The bell is the turning top of a drone's motor: it joins magnet ring, shaft and propeller.

Heights are from the magnet ring's top face.
- Magnet ring: 67 mm outside, 64.6 mm bore, to be bonded on.
- Shaft: seat ground to 7.006 to 7.012 mm, from a shoulder at -1 up to +10. The shoulder is level with the top of a bearing whose inner ring is 10.6 mm across; nothing may touch the outer ring.
- Coils: reach up to -2.5.
- Propeller hub: lands at +7 on a flat face, with a 13.1 mm centring bore, and two M3 screws at ±11 mm.

Thrust is 50 N upward and torque 1.2 N·m, at up to 5,770 rpm. Runout shakes the whole arm, so keep the three fits true to each other. Outdoor use, in spray. Make 80,000 a year.

Balance decides how this is made. It is die-cast in A380 for the thin ribbed shape; then the magnet ring's spigot and the shaft's bore are turned in one set-up, and the hub's seat and pilot from that spigot.

The bore is 7 H6, so the tightest pair is 0.012 mm. A heavier press would yield the cast metal. So light a fit only centres, and retaining compound carries the load: 50 N over about 230 mm² is 0.2 MPa. Torque runs from magnet ring through bell to hub and bypasses the shaft.

The skin is 1.7 mm thick, with ten ribs underneath to hold the magnet ring true to the shaft. The skin itself brings the ring's torque in to the hub. Thrust passes from hub to shaft near the middle, and never reaches the rim. The boss ends in a land 10.2 mm across, which stands on the bearing's inner ring alone. The spigot is 64.56 mm across and 2.5 mm deep. On top, a 13 mm pilot centres the hub, and two bosses give its screws depth to hold in.

The model, in CadQuery:

```python
"""Bell. The motor's top, ribbed underneath. The magnet ring's spigot, the shaft's bore and the propeller's seat and pilot are turned. The magnet ring's top face is at z = 39."""

import math
import cadquery as cq

CAST_DRAFT = 2
BELL_D = 67
YOKE_TOP = 39
YOKE_BORE = 64.6
BELL_TOP = 46
YOKE_SPIGOT = 2.5
BEARING_W = 5
BEARING_Z = (12, 33)
SHAFT_STEP, ROTOR_BORE = BEARING_Z[1] + BEARING_W, 7  # the rotor is pressed on up to this shoulder
SHAFT_TOP = 49
HUB_SCREW_X = 11
HUB_SCREW_D = 3
HUB_PILOT = 13


def tan(degrees):
    return math.tan(math.radians(degrees))


def turned(profile, rounded=()):
    """A profile of (radius, height) corners, revolved about z; the rounded corners get a radius of 1."""
    sketch = cq.Sketch().polygon([*profile, profile[0]])
    if rounded:
        corners = [cq.selectors.NearestToPointSelector((x, z, 0)) for x, z in rounded]
        selector = corners[0]
        for corner in corners[1:]:
            selector = selector + corner
        sketch = sketch.vertices(selector).fillet(1)
    return cq.Workplane("XZ").placeSketch(sketch).revolve(360, (0, 0, 0), (0, 1, 0))


r, spigot, bore = BELL_D / 2, YOKE_BORE / 2 - 0.02, ROTOR_BORE / 2
pilot, end, seat = HUB_PILOT / 2, YOKE_TOP - YOKE_SPIGOT, 21

top = [(bore, SHAFT_TOP), (pilot - 0.4, SHAFT_TOP), (pilot, SHAFT_TOP - 0.4), (pilot, BELL_TOP), (seat, BELL_TOP)]
skirt = [(spigot, YOKE_TOP), (spigot, end + 0.4), (spigot - 0.4, end)]
shoulder, inner, hub = (r - 0.15, 43), (30.5, 41.8), (7, BELL_TOP - 1.7)

shell = turned(
    [*top, shoulder, (r, YOKE_TOP), *skirt, (30.8, end), inner, (seat, BELL_TOP - 1.7), hub,
     (6.8, SHAFT_STEP + 1.2), (5.2, SHAFT_STEP + 1), (5.1, SHAFT_STEP), (bore, SHAFT_STEP)],
    rounded=[shoulder, inner, hub],
)

rib_start, rib_end = 6, r - 2
ribs = (
    cq.Workplane("XY", origin=(0, 0, BELL_TOP - 0.8))
    .polarArray((rib_start + rib_end) / 2, 0, 360, 10)
    .rect(rib_end - rib_start, 1.7)
    .extrude(YOKE_TOP + 0.5 - (BELL_TOP - 0.8), taper=CAST_DRAFT)
    .intersect(turned([(0, YOKE_TOP), (r - 1, YOKE_TOP), (r - 1, 42.2), (seat, BELL_TOP - 1), (0, BELL_TOP - 1)]))
)

# A small flat on a round casting's +x side, where its runner is sheared off.
gate_land = cq.Workplane("XY", origin=(r - 1, 0, YOKE_TOP)).box(1.05, 6.2, 1.5, centered=(False, True, False))

bell = shell.union(ribs).union(gate_land)

# Round screw bosses that narrow by their draft toward the open side.
post_height = (BELL_TOP - 1) - (YOKE_TOP + 0.3)
for way in (1, -1):
    post = cq.Solid.makeCone(
        7 / 2,
        7 / 2 - post_height * tan(CAST_DRAFT),
        post_height,
        cq.Vector(way * HUB_SCREW_X, 0, BELL_TOP - 1),
        cq.Vector(0, 0, -1),
    )
    bell = bell.union(cq.Workplane(obj=post))

# Threads are left at their major diameter.
screw_holes = (
    cq.Workplane("XY", origin=(0, 0, BELL_TOP + 0.3))
    .pushPoints([(way * HUB_SCREW_X, 0) for way in (1, -1)])
    .circle(HUB_SCREW_D / 2)
    .extrude(-(BELL_TOP + 0.3 - SHAFT_STEP))
)

result = bell.cut(screw_holes)
```
